- Housing of a robot arm's base and shoulder joints, joining the drive to the next link at a right angle. 400 a year; peak torque 330 N m, IP54.
- Datum: joint axis z, output end z 0.
- A drive stack 142 mm across fills z 22 to 62 and must be centred without play. Twelve M5 screws on a 132 mm circle draw it against a face at z 62. The 121 mm motor passes on towards the lid.
- The link's axis crosses at z 84. Its 138 mm spigot enters 14 mm deep, held by twelve radial M5 countersunk screws and clocked by a 4 mm dowel. A flat rubber band, 1.5 mm thick and 150 mm across, covers the screws beside the link's 152 mm shoulder.
- The lid end slopes at 14°, 150 mm up on the axis. The lid is 152 mm across with a spigot for a 144 mm seat.

A tee with inner rooms and a cross wall suits a sand casting in A356-T6; milled from solid, most of the block would be chips. Barrel and branch are 152 and 150 mm across, blended by an 8 mm fillet, with walls of about 5 mm.

Inside, a 10 mm bulkhead at z 62 takes the twelve screws. At peak torque each carries 330 / 0.066 / 12 = 417 N. The bulkhead's cored faces have 1.5° of draft, and the stack's bore carries 1.5 mm of stock for machining.

The stack's bore is cut 0.01 mm under 142. Warming the shell by 50 °C opens it by about 0.15 mm, so the stack drops in and sits tight once cool. In use the aluminium outgrows the stack's steel bearing by about 0.0014 mm per °C, so the 0.01 mm is gone after some 7 °C of warming. From there the grip of the twelve screws, each tightened to about 6 kN, keeps the stack centred: 12 × 6 × 0.15 = 10.8 kN, against 330 / 0.066 = 5 kN from the peak torque.

The branch has a 138 mm socket with a dowel slot, and a step to 147 mm where the seal band lies flush over the screws. A machined 144 mm seat under the sloping rim receives the lid's spigot.

The model, in CadQuery:

```python
"""Large shell."""

from math import radians, tan

import cadquery as cq

CLEAR = {3: 3.4, 4: 4.5, 5: 5.5, 6: 6.6, 8: 9, 10: 11, 12: 13.5}
CLOCK_PIN = (4, 8)
CLOCK_SLOT = 6.5
SEAM, BAND_T, FIT = 1, 1.5, 0.04  # running gap, seal band, play of the dowel in its slot
CORE_FILLET = 2
SNUG = 0.01

# z runs from the output seam to the lid, x along the branch.
barrel = 152
wall = 5  # of the branch
centre = 84  # z of the branch
socket_depth = 14
rim = 150  # z of the slanted rim on the axis
slant = 14
blend = 8  # between barrel and branch
band_screw = 5  # thread
screws = 12  # in each ring
# everything from here on is inside
bolt = 5
plate = 8
spline_width = 14
roller = (142, 114, 24, 132)  # crossed roller: outside, pitch diameter, width, screw circle
flanges = (4, 6, 6, 10)  # flexspline, front flange, carrier flange, bulkhead
stator = 115  # outside

branch = barrel - 2
reach = barrel / 2 + 1 + socket_depth
socket = branch - 12
z_bulkhead = plate + spline_width + roller[2] + sum(flanges[:3])
carrier = stator + 6
room_d = barrel - 10.5
lid_seat = barrel - 8
z_lid_seat = round(rim - barrel / 2 * tan(radians(slant)) - 6)
sunk = round(2.24 * band_screw, 2)  # ISO 10642

# Where the spigot of the next joint or fitting stands in a shell
socket_origin = (reach + SEAM, 0, centre)
floor = -SEAM - socket_depth

# The outside of a tee shell, longer than the piece at its three ends.
skin = (
    cq.Workplane("XY", origin=(0, 0, -10))
    .circle(barrel / 2)
    .extrude(rim + 50)
    .union(
        cq.Workplane(cq.Plane((0, 0, centre), (0, 0, 1), (1, 0, 0)))
        .circle(branch / 2)
        .extrude(reach + 10)
    )
    .edges("%BSPLINE")
    .fillet(blend)
)

# The cored room of a tee shell: barrel and branch, parted by the bulkhead, with stock on the bores.
front, back, inside = z_bulkhead - 1.7, z_bulkhead + flanges[3], branch - 2 * wall
lean = barrel * tan(radians(1.5))


def barrel_room(d, start, end, level, draft):
    """The room on one side of the bulkhead, its end drafted both ways from the middle."""
    beyond = (
        cq.Workplane("YZ", origin=(-barrel, 0, 0))
        .polyline([(-barrel, level - draft), (barrel, level + draft), (barrel, end), (-barrel, end)])
        .close()
        .extrude(2 * barrel)
    )
    return (
        cq.Workplane("XY", origin=(0, 0, min(start, end)))
        .circle(d / 2)
        .extrude(abs(end - start))
        .cut(beyond)
        .edges("%ELLIPSE")
        .fillet(CORE_FILLET)
        .intersect(cq.Workplane("XY").box(400, 200, 600, centered=(True, False, True)))
        .mirror("XZ", union=True)
    )


bulkhead = (
    cq.Workplane("YZ", origin=(-barrel, 0, 0))
    .polyline([
        (0, front), (barrel, front - lean), (barrel, back + lean),
        (0, back), (-barrel, back + lean), (-barrel, front - lean),
    ])
    .close()
    .extrude(barrel + reach - socket_depth - 1)
)
branch_room = (
    cq.Workplane("ZX", origin=socket_origin)
    .polyline([
        (0, -reach), ((inside - 1) / 2, -reach), ((inside - 1) / 2, floor - 6),
        ((socket - 6) / 2, floor - 3), ((socket - 6) / 2, 40), (0, 40),
    ])
    .close()
    .revolve(360, (0, 0), (0, 1))
    .cut(bulkhead)
)
room = (
    barrel_room(roller[0] - 3, -40, front + 10, front, -lean)
    .union(barrel_room(room_d, rim + 60, back - 10, back, lean))
    .union(branch_room)
    .union(
        cq.Workplane("XY", origin=(0, 0, front - 6))
        .circle((carrier - 2) / 2)
        .extrude(back - front + 12)
    )
)

below = cq.Workplane("XY").box(400, 400, 20, centered=(True, True, False)).translate((0, 0, -20))
above = (
    cq.Workplane("XY")
    .box(400, 400, 80, centered=(True, True, False))
    .rotate((0, 0, 0), (0, 1, 0), -slant)
    .translate((0, 0, rim))
)
shell = skin.cut(below).cut(above).cut(room)

# seat of the motor cartridge
bore = roller[0] - SNUG
z_end = z_bulkhead + flanges[3] + 3
cartridge = (
    cq.Workplane("XZ")
    .polyline([
        (0, -1), ((bore + 3) / 2, -1), (bore / 2, 0.5), (bore / 2, z_bulkhead),
        ((carrier + 1) / 2, z_bulkhead), ((carrier + 1) / 2, z_end), (0, z_end),
    ])
    .close()
    .revolve(360, (0, 0), (0, 1))
)
bolts = (
    cq.Workplane("XY", origin=(0, 0, z_bulkhead))
    .polarArray(roller[3] / 2, 180 / screws, 360, screws)
    .circle(bolt / 2)
    .extrude(flanges[3] + 3)
)
shell = shell.cut(cartridge).cut(bolts)

# seat of the lid
shell = shell.cut(
    cq.Workplane("XY", origin=(0, 0, z_lid_seat)).circle(lid_seat / 2).extrude(rim + 40 - z_lid_seat)
)

# The bore for a spigot, the slot for its dowel, the step for the seal band and the radial screw holes.
step = branch - 2 * BAND_T
spigot = (
    cq.Workplane("ZX", origin=socket_origin)
    .polyline([
        (0, floor), (socket / 2, floor), (socket / 2, -SEAM - 0.5), ((socket + 1) / 2, -SEAM),
        (step / 2, -SEAM), (step / 2, floor), (branch / 2 + 18, floor), (branch / 2 + 18, 5), (0, 5),
    ])
    .close()
    .revolve(360, (0, 0), (0, 1))
)

# The radial screws of a socket, their heads 0.2 under the floor of the band's step.
clear = CLEAR[band_screw]
drill = (
    cq.Workplane("XY")
    .polyline([(1, 0), (1, sunk / 2 + 1), ((clear - sunk) / 2, clear / 2), (-6, clear / 2), (-6, 0)])
    .close()
    .revolve(360, (0, 0), (1, 0))
    .val()
)
band_screws = (
    cq.Workplane("YZ", origin=(reach - socket_depth / 2, 0, centre))
    .polarArray((step - 0.4) / 2, 180 / screws, 360, screws)
    .eachpoint(lambda loc: drill.moved(loc), useLocalCoordinates=True)
)

clock_slot = (
    cq.Workplane("XY")
    .box(SEAM + CLOCK_SLOT, CLOCK_PIN[0] + FIT, (branch - socket) / 2 + 7, centered=(False, True, False))
    .translate((reach - CLOCK_SLOT, 0, centre + socket / 2 - 4))
)
shell = shell.cut(spigot).cut(band_screws).cut(clock_slot)

result = shell.cut(
    cq.Workplane("XY").box(20, 400, 400, centered=(False, True, False)).translate((reach, 0, -100))
)
```
